When a robot track's carriage overruns, this part takes the blow from a striking block and leads it into the carriage plate.

- Datum: underside of the carriage and the middle of a slot in it; plus is toward the rear.
- Slot: 30 mm along the travel, 44 across, corner radius 9, through a 30 mm plate.
- Screws: four M12 from above, in line along the travel at ±45 and ±95.
- Striking block: 60 long, 80 high, fixed to this part's right side; centre at +65 and 141 below the underside.
- Load: 18.5 kN toward the rear, 141 mm down and 43.5 mm to the right of the slot's middle, in rare crashes.
- Room: 125 mm to the rear, 30 mm across.
- 60 a year.

Screws in clearance holes should not take 18.5 kN in shear, so a key does. It is 29.95 mm wide, stands 10 mm up into the slot and has 25 mm of face: 18,500 / 250 = 74 MPa.

That leaves the screws the moment about the key, 18.5 kN x 0.146 m = 2.7 kNm. Over a 230 mm long top edge the most loaded M12 pulls about 7.6 kN, in a hole threaded 24 mm deep. The blow's 43.5 mm offset adds 0.8 kNm of twist, which the screws' grip must hold.

The body is 25 mm S235 plate, laser cut. It hangs 188 mm deep, with a 95 mm wide foot beside the striking block, and slopes up in front toward the foremost screw. Only the top edge and key are milled, because only they must fit the carriage.

CAD program (CadQuery, mm):

```python
"""Stop dog. It hangs from y = 0, with its key in a slot of the carriage."""

import cadquery as cq


def pair(half, middle=0):
    return (middle - half, middle + half)


dog_t = 25
dog_len = 230
dog_drop = 188
dog_foot = 95
dog_nose = 35
dog_key, dog_key_h, dog_key_play, dog_thread = 30, 10, 0.05, 24  # the key takes the blow, the screws only its moment
dog_screws = (*pair(45), *pair(95))
dog_face = cq.Plane(origin=(0, 0, 0), xDir=(1, 0, 0), normal=(0, 1, 0))
screw_d, tap_drill, coarse = 12, 10.2, 1.75

half = dog_len / 2
half_key = (dog_key - dog_key_play) / 2

dog = (
    cq.Workplane("XY")
    .polyline([
        (half, 0),
        (half_key, 0),
        (half_key, dog_key_h),
        (-half_key, dog_key_h),
        (-half_key, 0),
        (-half, 0),
        (-half, -dog_nose),
        (half - dog_foot, -dog_drop),
        (half, -dog_drop),
    ])
    .close()
    .extrude(dog_t)
)

# tapped holes: the thread, and the tap drill two pitches deeper
dog = (
    dog.copyWorkplane(cq.Workplane(dog_face))
    .pushPoints([(x, -dog_t / 2) for x in dog_screws])
    .cboreHole(tap_drill, screw_d, dog_thread, dog_thread + 2 * coarse)
)

result = dog
```
